A cable conduit leaves the head of a robot's lower arm between moving parts, and has to be held at one exact place there.

Datum: the flat pad in the arm's head, and the seat plane of a bought conduit holder, which stands square to the pad.

- Pad: 30 mm wide. Measured from the seat plane it runs 46 mm to the conduit's side and 6 mm to the other.
- Two M6 threads in the pad, in line, 15 and 33 mm from the seat plane on the conduit's side.
- The holder has one M6 screw, whose centre must be 100 mm above the pad. Its base is 22 mm wide, and the conduit's axis lies 25 mm from the seat plane.
- Allow 50 N on the holder from the swinging conduit.
- Oil mist; 200 a year.

Two faces at a right angle, one for the pad and one for the holder, call for a strip with one fold. I cut it by laser from 4.76 mm S235 and powder coat it.

The strip is 26 mm wide, a little more than the holder's base. At 50 N and 100 mm the bending moment is 5 N m. The section modulus is 26 × 4.76² / 6 = 98 mm³, so the stress is 51 MPa. The thickness also gives the holder's M6 thread nearly five turns, and no nut is needed behind it.

The foot reaches 41 mm from the seat plane and has two 6.6 mm holes at 15 and 33 mm. With an inside bend radius of 5 mm the flat begins 5 mm out, so a 10 mm screw head at 15 mm sits clear of the bend. The upright is 113 mm high, which leaves 13 mm above the thread. Holes and thread are made in a jig.

The part in FreeCAD (millimetres):

```python
"""Conduit bracket."""

import math
import FreeCAD as App
import Part
from FreeCAD import Vector

ARM_L = 720
CLEAR = {3: 3.4, 4: 4.5, 5: 5.5, 6: 6.6, 8: 9, 10: 11, 12: 13.5, 16: 18}

HEAD_FLOOR = 55
GUIDE = (ARM_L - 96, -18, 160)
BRACKET_Z, BRACKET_SPOTS = HEAD_FLOOR + 5, ((0, -15), (0, -33))
BRACKET_T, BRACKET_BEND, BRACKET_W, BRACKET_FOOT = 4.76, 5, 26, 41
BRACKET_H = GUIDE[2] - BRACKET_Z + 13


def bend(radius):
    """A quarter arc about the bend's axis, from the foot to the upright."""
    x, y, z = -BRACKET_W / 2, -BRACKET_BEND, BRACKET_T + BRACKET_BEND
    k = radius * math.sqrt(0.5)
    return Part.Arc(Vector(x, y, z - radius), Vector(x, y + k, z - k), Vector(x, y + radius, z)).toShape()


outer = bend(BRACKET_BEND + BRACKET_T)
inner = bend(BRACKET_BEND)
foot = Part.makePolygon([
    inner.Vertexes[0].Point,
    Vector(-BRACKET_W / 2, -BRACKET_FOOT, BRACKET_T),
    Vector(-BRACKET_W / 2, -BRACKET_FOOT, 0),
    outer.Vertexes[0].Point,
])
upright = Part.makePolygon([
    outer.Vertexes[-1].Point,
    Vector(-BRACKET_W / 2, BRACKET_T, BRACKET_H),
    Vector(-BRACKET_W / 2, 0, BRACKET_H),
    inner.Vertexes[-1].Point,
])
section = Part.Face(Part.Wire(foot.Edges + [outer] + upright.Edges + [inner]))
bracket = section.extrude(Vector(BRACKET_W, 0, 0))

holes = [Part.makeCylinder(CLEAR[6] / 2, BRACKET_T, Vector(x, y, 0)) for x, y in BRACKET_SPOTS]
# tapped M6, drawn at the thread's size
thread = Part.makeCylinder(6 / 2, BRACKET_T, Vector(0, 0, GUIDE[2] - BRACKET_Z), Vector(0, 1, 0))

result = bracket.cut(holes + [thread])
Part.show(result)
```
